The fume hose of a soldering machine has to end on a steel box that catches solder drops. This part is the connection.

The hose has a rubber cuff, 32 mm bore and 18 mm long, tightened by a worm-drive clip. The box's front plate is mild steel, 1.5 mm thick, with a round 28 mm inlet; use its outer face and the inlet's centre as datum. The connection stands square to the plate and becomes a permanent part of the box, which is coated afterwards.

About 32 m³/h of warm air passes, with small hot drops that should find no ledge to settle on. The clip must not crush it. 200 needed a year.

A plain length of tube does this, with one chamfer. The cuff asks for 32 mm outside and the inlet for 28 mm inside, so the wall is 2 mm and drops meet no step at the plate. That wall also stands up to the clip.

At the free end, where the drops come in from the hose, a square end would be a ledge 2 mm high inside the cuff. So the bore has a chamfer of 1.5 mm at 45° at that end, which leaves a blunt rim of 0.5 mm.

It is S235, like the plate, so that it welds readily and takes the same powder coat. It is sawn square from stock tube, and the bore is chamfered at one end; the other end is welded to the plate.

The length is 22 mm: 18 for the cuff and 4 next to the plate, so that the rubber does not ride up on the weld. There is no bead at the free end; the clip alone holds the hose.

The part in CadQuery (millimetres):

```python
"""Trap spigot."""

import cadquery as cq

DUCT_D = 32
DUCT_WALL = 2
SPIGOT_L = 22
SPIGOT_CHAMFER = 1.5  # in the bore, at the free end: hot drops find no ledge

d = DUCT_D
wall = DUCT_WALL
length = SPIGOT_L

result = (
    cq.Workplane("XY")
    .circle(d / 2)
    .circle(d / 2 - wall)
    .extrude(length)
    .faces(">Z")
    .edges(cq.selectors.RadiusNthSelector(0))
    .chamfer(SPIGOT_CHAMFER)  # the plate is at z = 0
)
```
